- This piece hangs under a robot's turret and pushes a sliding block when the swing reaches its end. In an overrun it passes on the stop's whole force.
- Datum: a flat seat in the turret's underside, facing down, 258 mm from the swing axis. Depths are measured down from it.
- Turret (ductile iron): a 32 mm hole goes 46 mm up from the seat. Round the seat is a recess 40 mm across and 2 mm deep.
- Sliding block: its flat, upright face starts 5 mm below the seat and reaches far below the dog's path. It is wide enough for any dog that fits the recess.
- Base: a fixed ledge passes 28 mm below the seat.
- Load: 125 kN sideways, rarely. It must never come loose or drop.
- Indoor dust, no lubrication. One per robot, 200 robots a year.

Bending at the seat decides the size. The dog reaches 24 mm down, which leaves 4 mm over the ledge and 19 mm of contact with the block. The force acts about 14.5 mm below the seat: 125,000 × 14.5 / 3,235 mm³ = 560 MPa in a 32 mm shank. Tempered 42CrMo4 of this size yields at about 750. A 28 mm shank would see 840 and start to yield.

It is turned from tempered bar in one piece, so there is no hardening afterwards and no distortion of the fit. The shank is 32.06 mm, a press fit of 0.06 that holds without a screw. It is 45 mm long and stops 1 mm short of the hole's floor. A 1 mm chamfer starts it straight.

The head is 38 mm across. Its shoulder lands on the seat and sets the depth.

The model, in CadQuery:

```python
"""Stop dog."""

import cadquery as cq

LEAD_IN = 0.5  # chamfer on turned edges

DOG_HOLE = (32, 46)

head = (
    cq.Workplane("XY", origin=(0, 0, -24))
    .circle(38 / 2)
    .extrude(24)
    .faces("<Z or >Z")
    .edges()
    .chamfer(LEAD_IN)
)

shank = (
    cq.Workplane("XY")
    .circle((DOG_HOLE[0] + 0.06) / 2)
    .extrude(DOG_HOLE[1] - 1)
    .faces(">Z")
    .edges()
    .chamfer(1)
)

result = head.union(shank)
```
